- Two of these hold the ends of a lid's hinge pins up inside a moulded housing; 2,400 a year.
- Datum: the pin's axis, at the line between two screw bosses. x points away from the lid.
- Pin: 4 mm steel, lying along x, coming from the lid's side and ending at x = 2.5. It must not wander outwards by more than about 1.5 mm.
- Housing ceiling: 2.1 mm above the axis. It stops the pin from rising.
- Bosses: 7 mm across, 12 mm either side of the axis, with their ends facing down, 7 mm below it. Each has a 2.3 mm pilot hole, 9 mm deep.
- A housing wall stands at x = -8.4.
- Load: half the lid's weight, about 1 N, downwards. The pin may turn through 125° at each opening, without grease.
- Fitted from below, indoors.

The pin turns dry under a light load, which suits acetal, and moulding forms the groove and the screw foot in one piece.

A 34 x 12 mm foot, 3 mm thick, bears on the two bosses from below, with 3.2 mm holes for 2.9 mm tapping screws. From it a post rises to 1.6 mm above the axis, 0.5 mm short of the ceiling.

The post's groove is 4.1 mm wide and open at the top, so it draws straight from the mould. The ceiling closes it once the keeper is screwed up. The groove is also open towards the lid. Its far end is a wall at x = 3.6, but the pin's rim meets the rounded corners there first, after about 0.1 mm.

A solid post would sink, so a 7.4 x 5 mm pocket cores it from below. That leaves walls of about 2.2 mm, and 2.45 mm under the groove.

The model, in CadQuery:

```python
"""Keeper."""

import cadquery as cq

DRAFT = 1
PIN_D = 4
KEEPER_SCREW = 12
KEEPER_DROP = 7


def pad(x, y, z, r, taper):
    """A rectangle between bounds with corners of radius r, extruded from z[0] to z[1]."""
    outline = cq.Sketch().rect(x[1] - x[0], y[1] - y[0]).vertices().fillet(r)
    return (
        cq.Workplane("XY", origin=(sum(x) / 2, sum(y) / 2, z[0]))
        .placeSketch(outline)
        .extrude(z[1] - z[0], taper=taper)
    )


def span(width, middle=0):
    return middle - width / 2, middle + width / 2


def make_keeper():
    """Holds a hinge pin up against the shell; the origin lies on the pin."""
    screw_holes = (
        cq.Workplane("XY", origin=(0, 0, -KEEPER_DROP))
        .pushPoints([(0, -KEEPER_SCREW), (0, KEEPER_SCREW)])
        .circle(3.2 / 2)
        .extrude(-3)
    )
    return (
        pad((-6, 6), span(2 * KEEPER_SCREW + 10), (-KEEPER_DROP - 3, -KEEPER_DROP), 2, DRAFT)
        .union(pad((-5.9, 5.9), span(9.4), (-KEEPER_DROP, 1.6), 1, DRAFT))
        .cut(pad((-9, 3.6), span(PIN_D + 0.1), (-PIN_D / 2 - 0.05, 2), 1.5, -DRAFT))
        .cut(pad(span(7.4), span(5), (-KEEPER_DROP - 3, -4.5), 1, DRAFT))
        .cut(screw_holes)
    )


result = make_keeper()
```
